Please specify the rigid line that joins two hydraulic fittings on a welding positioner. The fittings face each other on one axis. Each has a socket for 10 mm tube with a nut and a cutting ring, and the floors of the two sockets are 90 mm apart.

The same line serves in five places on the machine, four at the lift cylinders and one behind the pump. The pump's is the hardest case: mineral oil at 22 MPa and 7 l/min. That one lies in the tank, under the oil; the others see damp workshop air and spatter. That makes 300 a year.

The sockets settle a straight tube, 10 mm outside and 90 long, so the wall is the real choice. With 1.5 mm the bore is 7 mm. At 22 MPa the stress at the bore is 22 × (25 + 12.25) / (25 − 12.25) = 64 MPa, low for mild steel, and the cutting ring has a firm wall to bite into.

A 2 mm wall would be stronger than needed and would narrow the bore to 6 mm, raising the oil's speed at 7 l/min from 3.0 to 4.1 m/s.

I use precision hydraulic tube in mild steel, sawn square so that both ends bottom in their sockets, and zinc-plated against damp. It needs no bend, thread or flare, so one cut length fits all five places.

CAD program (build123d, mm):

```python
"""Short oil tube."""

from build123d import *

LIFT = dict(bore=100, rod=55, tube=127, closed=800, stroke=340, front=615, piston=70, ports=(105, 535), boss=80, valve=262,
            width=80, rear_eye=100, eye=100, pin=50, neck=70, neck_l=110, thread=42, clamp=85, folds=[(8, 165, 115)])  # folds: number, crest and root
OIL_D = 10
OIL_WALL = 1.5
SOCKET = 16
VALVE_PORT = 35
UP = (Align.CENTER, Align.CENTER, Align.MIN)
SHORT_TUBE = LIFT["valve"] - VALVE_PORT - LIFT["ports"][0] - 2 * SOCKET
length = SHORT_TUBE

with BuildPart() as tube:
    Cylinder(OIL_D / 2, length, align=UP)
    Hole(OIL_D / 2 - OIL_WALL)

result = tube.part
```
